Two plastic optical barrels pass through the metal shield of a 10 Gbit/s module, and the opening round them leaks radio noise. This part closes it.

- Datum: the point midway between the barrels' axes, which are 6.25 mm apart.
- Barrels: 3.6 mm in diameter where the part sits.
- Opening: 12.0 mm wide and 5.9 mm high, centred on the datum. Its top side belongs to a cover that comes down last; the other three belong to the housing.
- Room along the barrels: 1.0 mm, between their flanges and a wall.
- It must touch metal all round without pushing the barrels out of line, and go on over their ends before they are fitted.
- 0 to 70 °C, 200,000 a year.

The part has to conduct and yield at once, so it is conductive foam sheet, 1.0 mm thick to fill the room between flange and wall.

Its outline is 12.7 x 6.7 mm, larger than the opening. At the sides the 1.43 mm rim is squeezed by 0.35 mm, above and below the 1.55 mm rim by 0.40 mm: a quarter all round. The squeeze is equal on opposite sides, so the barrels stay centred.

Two 3.6 mm holes at 6.25 mm spacing fit the barrels without stretch. The corners have a 0.5 mm radius. One stroke of a rule die cuts outline and holes.

The model, in CadQuery:

```python
"""EMI gasket."""

import cadquery as cq

PORT_X = 6.25 / 2
GASKET_W, GASKET_H, GASKET_T, GASKET_R = 12.7, 6.7, 1.0, 0.5  # body and cover squeeze its rim by a quarter
NECK_D = 3.6

gasket = (
    cq.Workplane("XY")
    .box(GASKET_W, GASKET_H, GASKET_T, centered=(True, True, False))
    .edges("|Z")
    .fillet(GASKET_R)
    .cut(
        cq.Workplane("XY")
        .pushPoints([(-PORT_X, 0), (PORT_X, 0)])
        .circle(NECK_D / 2)
        .extrude(GASKET_T)
    )
)

result = gasket
```
